We need one half of the top of an extending dining table, 20,000 a year. Two halves meet in the middle, closed. Open, they stand against a 330 mm leaf that rises 19 mm from below.

Datum: the joint plane, the centre line and the underside.
- Finished outline: 600 mm long, 750 mm wide, with a 1 mm band on the three outer edges. Both meeting ends get 0.1 mm of finish.
- The leaf starts to rise when the half has moved out 155 mm; its edge is then 165 mm from the table's middle.
- Steel carriers: screws at x = 220, 250, 320 and 387, y = ±272.3.
- Rim strips: x = 216, 382.5 and 549 at y = ±341.5; x = 579 at y = 0 and ±259.
- Cross strip: x = 332, y = 0 and ±185.
- Catch plate: x = 375, 440 and 505, 14 mm to the right of the centre line, seen from the joint with the underside up.

All screws are 4 mm and enter up to 15 mm. The top is white, wiped daily, and must be cheap.

The show face must stay whole while 23 screws hold from below, so the board has to be thicker than their 15 mm reach. I use 18 mm MDF, sawn, then routed and drilled from the underside only. The 3 mm pilots are 15.5 mm deep and leave 2.5 mm under the face.

The bare board is 598.9 x 748 mm. That leaves room for the band on three edges and 0.1 mm for lacquer at the joint.

With the half 155 mm out, a square meeting end would still cover the leaf's edge by 10 mm. A 15 mm bevel at 45 degrees moves the underside's edge back to 170 mm, clear of the leaf, and keeps a 3 mm nose at the surface. MDF takes this cut cleanly, and white lacquer seals it. A cutter with a 45 degree flank makes the bevel in the same clamping as the pilots.

The part in CadQuery (millimetres):

```python
"""Top half. Underside up."""

import cadquery as cq

LENGTH = 1200
WIDTH = 750
BOARD = 18
BAND = 1  # edge band: off the roll onto the bare, glued-up edge, and trimmed flush there
JOINT = 0.2  # between the halves, and between half and raised leaf: two films of lacquer
BEVEL = 15  # at 45 degrees under each meeting end: the leaf's edge rises and sinks through it
LEAF_L, LEAF_GAP = 330, 1  # the gap lies beside and above the stored leaf
STRIP_W, END_STRIP_W = 65, 40
CROSS_STRIP_L = 470  # on edge under the middle of a half: stiffens it and meets the buffers
HALF_X, HALF_Y = LENGTH / 2 - BAND, WIDTH / 2 - BAND
STRIP_X = LEAF_L / 2 + LEAF_GAP
LONG_STRIP_L, END_STRIP_L = HALF_X - STRIP_X, 2 * (HALF_Y - STRIP_W)
STRIP_SCREW_END = 50
APRON_INSET = 55
INNER_X, INNER_Y = LENGTH / 2 - APRON_INSET - BOARD, WIDTH / 2 - APRON_INSET - BOARD
PILOT = 3
PILOT_DEPTH = 15.5
TRAVEL = 178
SLIDE_DEEP = 12.7
BUFFER_T = 8
CROSS_STRIP_X = INNER_X - BUFFER_T - TRAVEL - BOARD / 2
CARRIER_SCREW_IN = 17
CARRIER_SCREW_X = [220, 250, 320, 387]
CARRIER_Y = INNER_Y - SLIDE_DEEP
CATCH_T = 2
CATCH_SCREW_IN = 15
CATCH_SCREW_X = [375, 440, 505]
SIDES = (-1, 1)


def strip_holes(length):
    return [side * (length / 2 - STRIP_SCREW_END) for side in (-1, 0, 1)]


LONG_STRIPS = [(STRIP_X + LONG_STRIP_L / 2, side * (HALF_Y - STRIP_W / 2)) for side in SIDES]
STRIP_SCREWS = [(x + at, y) for x, y in LONG_STRIPS for at in strip_holes(LONG_STRIP_L)]
STRIP_SCREWS += [(HALF_X - END_STRIP_W / 2, at) for at in strip_holes(END_STRIP_L)]
CROSS_SCREWS = [(CROSS_STRIP_X, at) for at in strip_holes(CROSS_STRIP_L)]
CARRIER_HOLES = [(x, side * (CARRIER_Y - CARRIER_SCREW_IN)) for side in SIDES for x in CARRIER_SCREW_X]
CATCH_HOLES = [(x, CATCH_T / 2 - CATCH_SCREW_IN) for x in CATCH_SCREW_X]
HALF_HOLES = CARRIER_HOLES + CATCH_HOLES + STRIP_SCREWS + CROSS_SCREWS

result = (
    cq.Workplane("XY", origin=(JOINT / 2, 0, -BOARD))
    .box(HALF_X - JOINT / 2, 2 * HALF_Y, BOARD, centered=(False, True, False))
    .faces(">Z")
    .edges("<X")
    .chamfer(BEVEL)
    .faces(">Z")
    .workplane(origin=(0, 0, 0))
    .pushPoints(HALF_HOLES)
    .hole(PILOT, PILOT_DEPTH)
)
```
